Infrared sensors behind a robot cleaner's moving bumper must see out, yet not be seen. This piece covers them. Datum: the bumper's vertical axis and the floor.
- Bumper: black ABS, outer radius 165 mm at z 24, leaning inward by 0.6° above.
- Seat in it: z 32.8 to 57.2, 1.25 mm deep, running round the front to two end faces 17.05 mm ahead of the axis, square to the direction of travel.
- Sensor ports, 7 × 5.2 mm, in pairs 15 mm apart: at 0, ±27.5 and ±55° from straight ahead, z 45; one more pair at 0°, z 53.
- A soft strip below, z 25 to 31, stands 1.5 mm proud and meets walls first.
- Light knocks, dust, wiping.
- Yearly need: 60,000.

The piece has to pass infrared and look black, so it is moulded in an ABS grade that is dyed dark but clear to infrared. Being ABS like the bumper, it glues well and grows with it.

One band covers all the ports, so there are no joints in front of a sensor. It is 1.6 mm thick: 1.2 mm lies in the seat and 0.4 mm stands out. The soft strip is still 1.1 mm further out and takes a flat wall first.

The band is 24 mm high inside and about 0.3 mm higher outside, so its bevelled edges guide it into the seat.

Its ends are cut square to the travel, 17.25 mm ahead of the axis. There the curve still leans 6° to the fore-and-aft direction, so a plain two-part mould can release it without slides.

The part in CadQuery (millimetres):

```python
"""Bumper window. Front is toward -y; the origin lies on the floor, 3 mm ahead of the bumper's axis."""

import math
import cadquery as cq

DRAFT = 0.6
HEIGHT = 76
BUMPER_C = (0, 3)
BUMPER_R = 165
BUMPER_Z = 24
WINDOW_ANGLE, WINDOW_Z, WINDOW_T, WINDOW_PROUD = 84, (33, 57), 1.2, 0.4


def lean(height, angle=DRAFT):
    return height * math.tan(math.radians(angle))


WINDOW_END = BUMPER_C[1] + BUMPER_R * math.sin(math.radians(WINDOW_ANGLE - 90))


def bumper_r(z):
    return BUMPER_R - lean(z - BUMPER_Z)


def window_band(proud):
    """The infrared window: the edges are bevelled, the ends cut along x."""
    (z0, z1), out = WINDOW_Z, WINDOW_T + proud
    ring = (
        cq.Workplane("XZ", origin=(*BUMPER_C, 0))
        .polyline([
            (bumper_r(z0) - WINDOW_T, z0),
            (bumper_r(z0) + proud, z0 - out * 0.1),
            (bumper_r(z1) + proud, z1 + out * 0.1),
            (bumper_r(z1) - WINDOW_T, z1),
        ])
        .close()
        .revolve(360, (0, 0, 0), (0, 1, 0))
    )
    front = (
        cq.Workplane("XY")
        .box(400, WINDOW_END + 200, HEIGHT, centered=False)
        .translate((-200, -200, 0))
    )
    return ring.intersect(front)


result = window_band(WINDOW_PROUD)
```
